Links a disc foot to the leg of a water-running robot, and turns a rod's straight push into foot tilt.

Datum: the ankle pin's axis. Sizes in mm.
- Leg end: 3 thick and 3.2 wide. Its 1.5 pin is fixed in the leg and 6 long; the bracket swings on it.
- Rod: 2.5 across, parallel to the leg, with its axis 6.2 ahead of the ankle pin. Its 1 mm cross pin, 6 long, moves from 7.9 beyond the ankle pin to 1.6 short of it.
- With the rod fully out, the sole lies in line with the leg. Fully in, it should have turned at least 60 degrees.
- Foot: its flat top lies 6 below the ankle pin. Two 1.4 thread-forming screws come up through it, 4.5 and 14.5 ahead of the pin, and reach 2.4 into the bracket.
- Load: 4 N on the foot, 14.5 ahead of the pin, 12 times a second, in water.
- 20 a year.

A straight slot does the conversion without a further link. With the rod out, its pin stands 7.9 beyond the ankle and 6.2 ahead, so the slot must rise at atan(6.2 / 7.9) = 38 degrees to the sole. Drawing the rod in then turns the foot through 66 degrees.

Two cheeks, each 1.6 thick, straddle leg and rod with a gap of 3.2. At the worst angle the rod's pin stands 6.2 from the ankle and pushes with 4 × 14.5 / 6.2 = 9.4 N. On both cheeks that is about 3 MPa, which nylon bears, running wet. I mill it from PA6; ten pairs don't justify a mould.

The slot is 1.1 wide, and the top edge follows it with 1.25 of material above. It runs past the pin's travel at both ends. The ankle's hole is 1.6, for free running. A solid base, 3.5 thick, joins the cheeks and gives the foot's screws their hold.

CAD program (FreeCAD, mm):

```python
"""Ankle bracket."""

from math import cos, radians, sin
import FreeCAD as App
import Part
from FreeCAD import Vector

FLOAT = 0.1
TAP_PILOT = 1.1
LINK_T = 3
FORK_GAP = LINK_T + 2 * FLOAT
ANKLE_HOLE = 1.6
SLOT_ANGLE, SLOT_FROM, SLOT_TO, SLOT_W = 38, 3.4, 14.5, 1.1
BRACKET_W, BRACKET_L, BRACKET_DROP, BRACKET_EYE, BRACKET_RIDGE, BRACKET_STEP = 6.4, 18.5, 6, 1.8, 16.5, 3.5
FOOT_AHEAD = 14.5
FOOT_SCREW_X = (0, 10)


def polar(start, length, angle):
    return start + Vector(length * cos(radians(angle)), length * sin(radians(angle)), 0)


ORIGIN = Vector(0, 0, 0)
Z = Vector(0, 0, 1)

ridge = 180 - SLOT_ANGLE
shoulder = polar(ORIGIN, BRACKET_EYE, ridge - 90)
eye_start = Vector(BRACKET_EYE, 0, 0)
sides = Part.makePolygon([
    shoulder,
    polar(shoulder, BRACKET_RIDGE, ridge),
    Vector(-BRACKET_L, BRACKET_STEP - BRACKET_DROP, 0),
    Vector(-BRACKET_L, -BRACKET_DROP, 0),
    Vector(BRACKET_EYE, -BRACKET_DROP, 0),
    eye_start,
])
eye = Part.Arc(eye_start, polar(ORIGIN, BRACKET_EYE, (ridge - 90) / 2), shoulder).toShape()
outline = Part.Face(Part.Wire(sides.Edges + [eye]))
outline.translate(Vector(0, 0, -BRACKET_W / 2))
bracket = outline.extrude(Vector(0, 0, BRACKET_W))

# round the top end of the ridge
top_edge = max(bracket.Edges, key=lambda e: e.BoundBox.YMin)
bracket = bracket.makeFillet(1, [top_edge])

# ankle hole
bracket = bracket.cut(Part.makeCylinder(ANKLE_HOLE / 2, BRACKET_W + 2, Vector(0, 0, -BRACKET_W / 2 - 1)))

# slot along the ridge, drawn along x and then turned
r = SLOT_W / 2
a, b = Vector(SLOT_FROM, -r, 0), Vector(SLOT_TO, -r, 0)
c, d = Vector(SLOT_TO, r, 0), Vector(SLOT_FROM, r, 0)
slot = Part.Face(Part.Wire([
    Part.LineSegment(a, b).toShape(),
    Part.Arc(b, Vector(SLOT_TO + r, 0, 0), c).toShape(),
    Part.LineSegment(c, d).toShape(),
    Part.Arc(d, Vector(SLOT_FROM - r, 0, 0), a).toShape(),
]))
slot.translate(Vector(0, 0, -BRACKET_W / 2 - 1))
slot = slot.extrude(Vector(0, 0, BRACKET_W + 2))
slot.rotate(ORIGIN, Z, ridge)
bracket = bracket.cut(slot)

# fork gap
bracket = bracket.cut(Part.makeBox(3 * BRACKET_L, BRACKET_L, FORK_GAP,
                                   Vector(-1.5 * BRACKET_L, BRACKET_STEP - BRACKET_DROP, -FORK_GAP / 2)))

# foot screw holes, from the underside up into the gap
for x in FOOT_SCREW_X:
    bracket = bracket.cut(Part.makeCylinder(TAP_PILOT / 2, BRACKET_STEP,
                                            Vector(x - FOOT_AHEAD, -BRACKET_DROP, 0), Vector(0, 1, 0)))

result = bracket
Part.show(result)
```
